This arm is one of the upper pair in a double scissor lift table. It carries one side of the deck's hinged end.

- Three parallel pins lie on one straight line, 850 mm apart: deck pin, middle pin and knee pin.
- Deck pin: 25 mm, through a lug that measures 38 mm over its bushes. The lug comes down from the deck, reaches 25 mm from the pin toward the arm, and must sit inside the arm's end.
- Middle and knee pins: 30 mm, in round steel bosses of 53.9 mm that are welded into the arm.
- A 4 mm plate is welded over the slanted knee end, and its outside lies flush with the boss.
- The keeper plate of each 30 mm pin is bolted to an 18 mm threaded insert, 42 mm from the pin. The middle pin's insert lies toward the knee, and the knee pin's toward the middle.
- With the table closed, the deck's underside is 52 mm above the deck pin. The neighbouring arm's face is 35 mm from this arm's middle plane.
- The arm swings from 5 to 43°. With 1500 kg on the deck, the deck pin takes 4.8 kN down, without permanent set.
- 600 a year, left and right together.

Bending is greatest at the middle pin: 4.8 kN × 0.847 m = 4.1 kN m. A 100 × 50 × 5 mm S355 tube, less the 54 mm boss hole, has about 29,000 mm³ there. That gives 140 N/mm² against a yield of 355.

The wall also suits the deck lug. It leaves 40 mm inside for the lug's 38, where a 6 mm wall would leave no play. So the tube's own sides form the fork. Its upper wall is milled away to 40 mm past the pin to let the lug in.

The end pins sit 23 mm off the centre line, toward opposite edges. At the deck pin the arm then stands 27 mm above the axis and clears the deck by 25 mm. On the centre line less than 2 mm would be left.

The tube is sawn, then milled and drilled. All holes pass through both walls, so one arm serves either side. The knee end is coped for its boss, and both ends slant at 45°.

The model, in build123d:

```python
"""Upper outer arm, drawn upside down: the deck pin is at -x, and its fork opens toward -z. In the table the arm is turned half round its middle pin, which is on the y axis."""

import math
from build123d import *

ARM_L, ARM_H, ARM_W = 1700, 100, 50  # length between the end pins
ARM_T = 5
BOSS_D, NOSE_ANGLE = 54, 45
END_V = ARM_H / 2 - BOSS_D / 2
END_U = math.sqrt((ARM_L / 2) ** 2 - END_V**2)
LOW_END, MIDDLE, HIGH_END = (-END_U, -END_V), (0, 0), (END_U, END_V)
CAP_T = 4
NOSE_TRIM = 14  # leaves a weld groove between boss and edge wall
FORK_SLOT, FORK_DEPTH, FORK_CORNER = 40, 12, 8  # the opening in the edge wall, from the pin
AXLE_D = 25
KEEPER_REACH = 42
INSERT_D = 18
SLEEVE_D = 40


def polar(at, reach, angle):
    return at[0] + reach * math.cos(math.radians(angle)), at[1] + reach * math.sin(math.radians(angle))


def tube_section(wide, high, wall):
    with BuildSketch() as section:
        RectangleRounded(wide, high, 2 * wall)
        RectangleRounded(wide - 2 * wall, high - 2 * wall, wall, mode=Mode.SUBTRACT)
    return section.sketch


UPPER_BOLTS = [polar(MIDDLE, KEEPER_REACH, 180), polar(LOW_END, KEEPER_REACH, 0)]
UPPER_ARM_BOLTS = [(-u, -v) for u, v in UPPER_BOLTS]  # UPPER_BOLTS has the arm as it stands in the table, knee at LOW_END; the model is turned half round
wall = ARM_T
bolts = UPPER_ARM_BOLTS
sleeves = ()

with BuildPart() as tube:
    extrude(Plane.YZ * tube_section(ARM_W, ARM_H, wall), amount=END_U + BOSS_D, both=True)
    with BuildSketch(Plane.XY.offset(-ARM_H / 2)):
        with Locations((FORK_SLOT - END_U, 0)):
            RectangleRounded(FORK_SLOT + 2 * BOSS_D, ARM_W - 2 * wall, FORK_CORNER, align=(Align.MAX, Align.CENTER))
    extrude(amount=FORK_DEPTH, mode=Mode.SUBTRACT)
    with BuildSketch(Plane.XZ):
        with BuildLine():
            nose, knee = polar(LOW_END, BOSS_D / 2, 180 - NOSE_ANGLE), polar(HIGH_END, BOSS_D / 2 - CAP_T, -NOSE_ANGLE)
            heel = RadiusArc((-END_U, -ARM_H / 2), nose, BOSS_D / 2) @ 0
            Polyline(nose, polar(nose, ARM_H, 90 - NOSE_ANGLE), polar(knee, ARM_H, 90 - NOSE_ANGLE), polar(knee, -ARM_H, 90 - NOSE_ANGLE), (-END_U, -ARM_H), heel)
        make_face()
    extrude(amount=ARM_W, both=True, mode=Mode.INTERSECT)
    with BuildSketch(Plane.XZ):
        with Locations((END_U - NOSE_TRIM, END_V), (END_U, END_V - 2 * CAP_T)):
            Rectangle(BOSS_D, BOSS_D, align=(Align.MIN, Align.MIN))
        for d, places in ((BOSS_D, (MIDDLE, HIGH_END)), (AXLE_D, [LOW_END]), (INSERT_D, bolts), (SLEEVE_D, sleeves)):
            for place in places:
                with Locations(place):
                    Circle(d / 2)
    extrude(amount=ARM_W, both=True, mode=Mode.SUBTRACT)

result = tube.part
```
